This is the fixed half of a drone's folding arm hinge. Datum: the upright hinge axis at mid-height, x outward along the spread arm, y toward the side to which it folds.

- Frame: a spigot 46 high, from y -14 to 20 with bevelled back edges, ends 26 short of the axis. It has M6 threads top and bottom at (-58, 10) and (-38, -1). The side beam's face crosses the arm's line at x -79.6, its normal turned 40 degrees; only the spigot may bear on it.
- Arm: a round socket of 45.8 diameter swings 120 degrees toward +y and must stop when straight. It turns in two flanged bushes, 16 outside, flange 20 x 2, their flanges' outer faces at ±23.05. Springs under the pivot heads bear at ±28.5.
- Clasp: begins at x 60.5, on two M5 screws at y -20, heights ±20.
- Back: two M4 x 6 button-head screws enter from behind at x -13, heights ±16.5, one of them on a 12 x 1 washer.

Thrust is 235 N up, 574 out. Outdoors, in spray. 4,000 a year.

A channel open toward +y suits this: it lets the arm swing out, and its back wall is the stop for the straight arm. It is sawn from an extruded 6061 channel 57 mm high, so only the fits need milling. The cheeks are milled to a 46.1 mm gap, 0.1 over the spigot. The milling goes down to y -10.5, a little way into the corner fill. The bushes' flanges reach y -10: if the milling ended where the fill begins, at y -9.95, they would foul the corner by 0.05 mm and couldn't seat flat. Now they clear it by 0.5 mm.

The moment is 235 N x 574 mm = 135 N m. The bushes' barrels are 51 mm apart, so each cheek takes about 2,640 N; over 16 x 5 mm that is 33 MPa. Both seats are reamed in line. Two countersunk M6 screws through each cheek hold the root to the spigot.

The back wall's inner face lies 22.95 mm from the axis, just behind the 22.9 mm socket. Its inner corners are filled at 45 degrees, which cradles the round socket and leaves metal for the clasp's M5 threads in the end face at x 60.

The inner end is mitred at 40 degrees and stops 0.23 mm short of the beam, so that only the spigot bears.

The model, in CadQuery:

```python
"""Arm root."""

import math
import cadquery as cq

SIDES = (1, -1)  # upper, lower
sin, cos, tan = (lambda a, f=f: f(math.radians(a)) for f in (math.sin, math.cos, math.tan))
ARM_ANGLE = 40
PIVOT_X = 172
SIDE_X, SIDE_T = 101, 10  # inner face and thickness of the side beams
FRAME_X = SIDE_X + SIDE_T
ROOT_END, ROOT_H, ROOT_GAP, ROOT_BACK, ROOT_LIP, CRADLE = 60, 57, 46.1, 27, 20, 22.95
ROOT_RELIEF = 0.3  # the spigot bears on the side beam, the root doesn't
ROOT_START = -(PIVOT_X - FRAME_X) / cos(ARM_ANGLE)
ROOT_WALL_SCREW = (-13, 16.5)
FIT_STOCK = 0.4
CHEEK_SCREWS = ((-58, 10), (-38, -1))
BUSH_D = 16
HOOP_PIVOT = (-20, -20)
CATCH = (-20, 20)
PITCH = {3: 0.5, 4: 0.7, 5: 0.8, 6: 1.0, 8: 1.25}
CLEAR = {3: 3.4, 4: 4.5, 5: 5.5, 6: 6.6}
SUNK_HEAD = 2.24  # ISO 10642, in diameters
CRADLE_CORNER = ROOT_GAP / 2 * tan(22.5)
FILL_FOOT = -CRADLE_CORNER - FIT_STOCK  # the extruded corner fill begins here
CHANNEL_FOOT = -10.5  # the cheeks are milled down to here, clear of the bushes' flanges


def tapped(at, along, size, thread):
    """The cutter for a tapped hole, down to the drill's point."""
    r = round(size - PITCH[size], 1) / 2
    depth = round(thread + 2 * PITCH[size] + 0.3 * size, 1)
    profile = [(0, 0), (0, size / 2), (thread, size / 2), (thread, r), (depth - r / tan(59), r), (depth, 0)]
    return (
        cq.Workplane(cq.Plane(origin=at, xDir=along, normal=(0, 0, 1)))
        .polyline(profile)
        .close()
        .revolve(360, (0, 0), (1, 0))
    )


h, g = ROOT_H / 2, ROOT_GAP / 2
half = [
    (-ROOT_BACK, h),
    (ROOT_LIP, h),
    (ROOT_LIP, g),
    (CHANNEL_FOOT, g),
    (CHANNEL_FOOT, g - FIT_STOCK + CHANNEL_FOOT - FILL_FOOT),
    (-CRADLE, CRADLE_CORNER),
]

root = (
    cq.Workplane("YZ", origin=(ROOT_END, 0, 0))
    .polyline([*half, *((y, -z) for y, z in reversed(half))])
    .close()
    .extrude(2 * ROOT_START)
    .edges("|X and <Y")
    .fillet(7)
    .edges("|X and >Y and (>Z or <Z)")
    .fillet(1)
)

# the end against the side beam
spigot_face = cq.Plane(
    origin=(ROOT_START + ROOT_RELIEF, 0, 0),
    xDir=(0, 0, 1),
    normal=(cos(ARM_ANGLE), sin(ARM_ANGLE), 0),
)
root = root.cut(cq.Workplane(spigot_face).rect(200, 200).extrude(-100))

# countersunk screws through the cheeks
for k in SIDES:
    cheek = cq.Plane(origin=(0, 0, k * h), xDir=(1, 0, 0), normal=(0, 0, k))
    root = (
        root.copyWorkplane(cq.Workplane(cheek))
        .pushPoints([(x, k * y) for x, y in CHEEK_SCREWS])
        .cskHole(CLEAR[6], 6 * SUNK_HEAD, 90, depth=h - g + 3)
    )

for at in (HOOP_PIVOT, CATCH):
    root = root.cut(tapped((ROOT_END, *at), (-1, 0, 0), 5, 11))

for k in SIDES:
    root = root.cut(tapped((ROOT_WALL_SCREW[0], -ROOT_BACK, k * ROOT_WALL_SCREW[1]), (0, 1, 0), 4, 7.2))

# the bushes' bore, through both cheeks
root = root.cut(cq.Workplane("XY").circle(BUSH_D / 2).extrude(h + 1, both=True))

result = root
```
